A frame inside an underwater glider carries a sliding battery carriage and swings 60 degrees each way about the hull axis. This plate is its front end.

Positions are from the axis:
- Two 10 mm square rails, 30 mm to each side, end at the plate's front face. They have M3 threads across, running vertically, 4.5 mm behind that face.
- A 608 bearing (8 x 22 x 7) turns on a fixed journal, whose 12 mm collar reaches 2 mm behind the plate's front face. It bears up to 23 N.
- A fixed plate stands 4 mm ahead. Its magnet, 18 mm below the axis, stands 1.5 mm out; an 8 x 5 magnet here must face it at 1 mm.
- A 3 mm rod, 26 mm above the axis, ends here and must be free lengthwise.
- The carriage stops against the rear face near the rails, with 350 N at a motor stall.
- Ten a year.

Two rails and a bearing need only a bar, so the plate is 75 x 16 with a 32 mm hub, and a lug each for rod and magnet. It is 9 mm thick: 7 for the bearing and a 2 mm lip. The lip's 17 mm bore clears the journal's collar by 2.5.

PLA shrinks unevenly, so the bearing seat is bored after printing, 0.04 under size. A press fit in PLA also creeps. Two pilots 14 mm from the axis take screws whose washers lap over the outer ring, so lip and washers shut the bearing in.

At a stall each rail takes 175 N through its M3 screw. With a 12 mm screw, only the cheek under its head bears, 2.9 mm thick, which gives 175 / (3 x 2.9) = 20 MPa.

The magnet's seat is 3.5 deep, so it stands 1.5 out and keeps its 1 mm gap. The rod's hole is 3.2 across and 4 deep, a loose fit.

The part in build123d (millimetres):

```python
"""Roll end plate. Closes the rolling frame, and stops the carriage."""

from build123d import *

M3 = 3.4
PILOT_29 = 2.3
LEAD_IN = 0.5
BEARING_GRIP = 0.04
RAIL = 10
RAIL_PLAY = 0.2
RAIL_R = 30
SOCKET_HALF = 8
SOCKET_OUT = SOCKET_HALF - 0.5
SIDE_RAILS = (0, 180)
B608 = (8, 22, 7)
MAGNET, MAGNET_SEAT, MAGNET_SPOT = (8, 5), 3.5, (0, -18)  # a pair, 1 apart, holds the rear joint plate level with the rolling frame until its pins are in
KEEPER_SPOTS = [(-14, 0), (14, 0)]
END_PLATE_T = 9
END_HUB_D = 32
CORD_SPOT, CORD_ROD_D, CORD_SEAT, CORD_LUG_D = (0, 26), 3, 4, 9  # the battery's coiled cord rides on a smooth rod, clear of the screw
ON_FACE = (Align.CENTER, Align.CENTER, Align.MIN)
CENTRE = ((0, 0),)


def around(r, angle, z=0):
    """A place at radius r, its x pointing away from the axis."""
    return Rot(0, 0, angle) * Pos(r, 0, z)


def holes(d, z, depth, spots=CENTRE, lead=0):
    """Holes from the face at z, along -z if depth is negative, with a lead-in at the mouth."""
    with Locations(*[Pos(u, v, z) * Rot(0 if depth > 0 else 180, 0, 0) for u, v in spots]):
        Cylinder(d / 2, abs(depth), align=ON_FACE, mode=Mode.SUBTRACT)
        if lead:
            Cone(d / 2 + lead, d / 2, lead, align=ON_FACE, mode=Mode.SUBTRACT)


def cross_holes(d, depth, places):
    """Holes that run along the z of each place."""
    with Locations(*places):
        Cylinder(d / 2, depth, align=ON_FACE, mode=Mode.SUBTRACT)


def rail_ways(z, depth, angles, r=RAIL_R, play=RAIL_PLAY):
    """Square holes for the rails from the face at z, along -z if depth is negative, with a lead-in."""
    with Locations(*[around(r, a, z) * Rot(0 if depth > 0 else 180, 0, 0) for a in angles]):
        Box(RAIL + play, RAIL + play, abs(depth), align=ON_FACE, mode=Mode.SUBTRACT)
        add(socket_mouth(play), mode=Mode.SUBTRACT)


def socket_screws(z, angles, r=RAIL_R):
    cross_holes(M3, 2 * SOCKET_HALF, [around(r, a, z) * Pos(0, -SOCKET_HALF) * Rot(-90, 0, 0) for a in angles])


def socket_mouth(play):
    with BuildPart() as mouth:
        with BuildSketch():
            Rectangle(RAIL + play + 2 * LEAD_IN, RAIL + play + 2 * LEAD_IN)
        extrude(amount=2 * LEAD_IN, taper=45)
    return mouth.part


def cross_bar(hub):
    """The bar that joins the two rolling rails, with a hub."""
    with BuildSketch() as outline:
        RectangleRounded(2 * (RAIL_R + SOCKET_OUT), 2 * SOCKET_HALF, 1.5)
        Circle(hub / 2)
    return outline.sketch


with BuildPart() as plate:
    with BuildSketch():
        add(cross_bar(END_HUB_D))
        for spot, d in ((CORD_SPOT, CORD_LUG_D), (MAGNET_SPOT, MAGNET[0] + 5)):
            SlotCenterPoint((0, spot[1] / 2), spot, d)
    extrude(amount=END_PLATE_T)
    rail_ways(END_PLATE_T, -END_PLATE_T, SIDE_RAILS)
    socket_screws(END_PLATE_T / 2, SIDE_RAILS)
    holes(B608[1] - BEARING_GRIP, END_PLATE_T, -B608[2], lead=LEAD_IN)
    holes(B608[1] - 5, 0, END_PLATE_T)
    holes(PILOT_29, 0, END_PLATE_T, KEEPER_SPOTS)
    holes(MAGNET[0] + 0.2, 0, MAGNET_SEAT, [MAGNET_SPOT], lead=0.3)
    holes(CORD_ROD_D + 0.2, END_PLATE_T, -CORD_SEAT, [CORD_SPOT], lead=LEAD_IN)

result = plate.part
```
